On a prosthetic leg, a 30 mm shin tube slides into a slit steel sleeve at each end, and this part squeezes the sleeve shut. The sleeve is 32.5 mm outside, 1.2 mm thick and 14 mm long, with one 2.5 mm slit, and ends at a shoulder 34 mm across. The joint should hold 50 N m of twist, yet a prosthetist must be able to slacken it from the side with a hex key; the clinics' torque keys are set to 5 N m. It stays tight for years against sweat and road salt. Nothing may stand more than 35 mm from the tube's axis. We need 400 a year.

A slit ring with one M5 screw suits a 5 N m key: 5 / (0.2 × 0.005) = 5 kN. Around the sleeve that makes 2π × 5 = 31 kN of grip, and 31 kN × 0.15 × 15 mm = 70 N m, less what the sleeve's stiffness takes.

The ring is 38.5 mm outside and 32.55 inside, as long as the sleeve, so the screw pulls it at 5,000 / (3 × 14) = 120 MPa; I estimate 210 where the lug bends. Because that stress never goes away, I take 6061-T6 and not 7075, which can crack under lasting load in salt. It is milled and bored, drilled, then slit 2.5 mm wide and anodised.

The lug is 25 mm wide and runs into the ring in 16 mm blends. The seat for the screw head is cut into a blend, outside the ring, so it doesn't notch the ring. The far half of the lug carries the thread, which saves a nut.

The part in CadQuery (millimetres):

```python
"""Clamp collar."""

import cadquery as cq

M5 = (5, 0.8)
CLAMP_PLAY = 0.05
SLIT_W = 2.5
ADAPTER_SLEEVE_D = 32.5
COLLAR_D, COLLAR_H = 38.5, 14
LUG_W, LUG_OUT, LUG_BLEND, PINCH_OUT, PINCH_HOLE, PINCH_SEAT = 25, 6.5, 16, 1.5, 5.5, 9.5  # the lug's end stands LUG_OUT outside the ring, the screw's axis PINCH_OUT
THROUGH = 120


def clamp_body(d, h):
    """The ring of a clamp and its lug. The wide blends spare the lug's root a notch: the screw's seat is cut in them, outside the ring."""
    lug = cq.Workplane("XY").box(LUG_W, d / 2 + LUG_OUT, h, centered=(True, False, False))
    return (
        cq.Workplane("XY")
        .circle(d / 2)
        .extrude(h)
        .union(lug)
        .edges("|Z")
        .edges(">Y")
        .fillet(1)
        .edges("|Z")
        .filter(lambda e: 1 < e.Center().y < d / 2)
        .fillet(LUG_BLEND)
    )


def pinch_seat(d, z):
    return (LUG_W / 2, d / 2 + PINCH_OUT, z)


def pinch(body, seat):
    """The slit of a clamp and the holes of its screw."""
    slit = cq.Workplane("XY").box(SLIT_W, THROUGH, THROUGH, centered=(True, False, False))
    screw = cq.Workplane("YZ", origin=seat)
    return (
        body.cut(slit)
        .cut(screw.circle(PINCH_SEAT / 2).extrude(LUG_W))
        .cut(screw.circle(PINCH_HOLE / 2).extrude(-LUG_W / 2))
        .cut(screw.circle(M5[0] / 2).extrude(-2 * LUG_W))
    )


COLLAR_PINCH = pinch_seat(COLLAR_D, COLLAR_H / 2)

# 5 kN on the screw (5 N m) gives 120 MPa in the ring and 210 in the blends; 6061 does not crack under lasting stress in sweat or salt.
bore = cq.Workplane("XY").circle((ADAPTER_SLEEVE_D + CLAMP_PLAY) / 2).extrude(COLLAR_H)
collar = clamp_body(COLLAR_D, COLLAR_H).cut(bore)
collar = pinch(collar, COLLAR_PINCH)

result = collar
```
